A drone's propeller sits above its bearings, and its gear wheel below them. This shaft joins the two. Datum: the wheel's lower face on the shaft's axis, z up.

- The plastic wheel has a 2.02 mm bore and is 3.1 mm high. It is pushed on from the top end and must neither slip nor pull off.
- Two ball bearings with 2 mm bores lie at z = 3.3 to 5.8 and 21.2 to 23.7. The shaft enters them from below.
- The propeller's hub starts at z = 23.9. A 1.2 mm screw holds it crosswise at z = 28, and the hub can take a shaft up to z = 32. The hub must find its angle by itself, so that the screw holes line up.
- Lift is 0.6 N upward, and torque 8.5 mN m at most, at up to 6,850 rpm.
- It meets wet grass.
- 200,000 a year.

At 200,000 a year, heading from wire wastes less steel than turning, and it forms the 3 mm head in one blow. Stainless 304 stands the wet. The head, 0.5 mm thick, lies under the wheel and carries the lift, so the press fit has only torque to hold. A knurl does that, ground to 2.05 mm over its crests for 2.6 mm of length.

Above it the shaft is ground to 2 mm for the bearings and runs up to z = 32. A flat 0.3 mm deep, from z = 26.5 to the top, sets the propeller's angle. A 0.3 mm chamfer at the tip eases entry and gives the hub a stop.

The 1.3 mm cross hole is the weak place, with only 0.35 mm of steel either side. Even if all the torque passed there, the shear would be about 15 MPa. A crash may still bend the shaft there.

The part in CadQuery (millimetres):

```python
"""Rotor shaft."""

import cadquery as cq

WHEEL_Z = 29
SHAFT_D, SHAFT_TOP, SHAFT_HEAD, SHAFT_HEAD_HEIGHT = 2, 61, 3, 0.5
GEAR_SEAT, GEAR_SEAT_LENGTH = 2.05, 2.6  # over the knurl
SHAFT_CHAMFER, SHAFT_FLAT, SHAFT_FLAT_Z = 0.3, 0.3, 55.5
CROSS_SCREW_Z = 57
CROSS_HOLE = 1.3

shaft = (
    cq.Workplane("XY")
    .circle(SHAFT_D / 2)
    .extrude(SHAFT_TOP - WHEEL_Z)
    .faces(">Z")
    .edges()
    .chamfer(SHAFT_CHAMFER)
)
gear_seat = cq.Workplane("XY").circle(GEAR_SEAT / 2).extrude(GEAR_SEAT_LENGTH)
flat = (
    cq.Workplane("XY", origin=(0, SHAFT_FLAT - SHAFT_D / 2 - 0.5, SHAFT_FLAT_Z - WHEEL_Z))
    .rect(SHAFT_D, 1)
    .extrude(SHAFT_TOP)
)
head = (
    cq.Workplane("XY")
    .circle(SHAFT_HEAD / 2)
    .extrude(-SHAFT_HEAD_HEIGHT)
    .faces("<Z")
    .edges()
    .chamfer(0.2)
)
cross_hole = (
    cq.Workplane("XZ", origin=(0, 0, CROSS_SCREW_Z - WHEEL_Z))
    .circle(CROSS_HOLE / 2)
    .extrude(SHAFT_D, both=True)
)

result = shaft.union(gear_seat).cut(flat).union(head).cut(cross_hole)
```
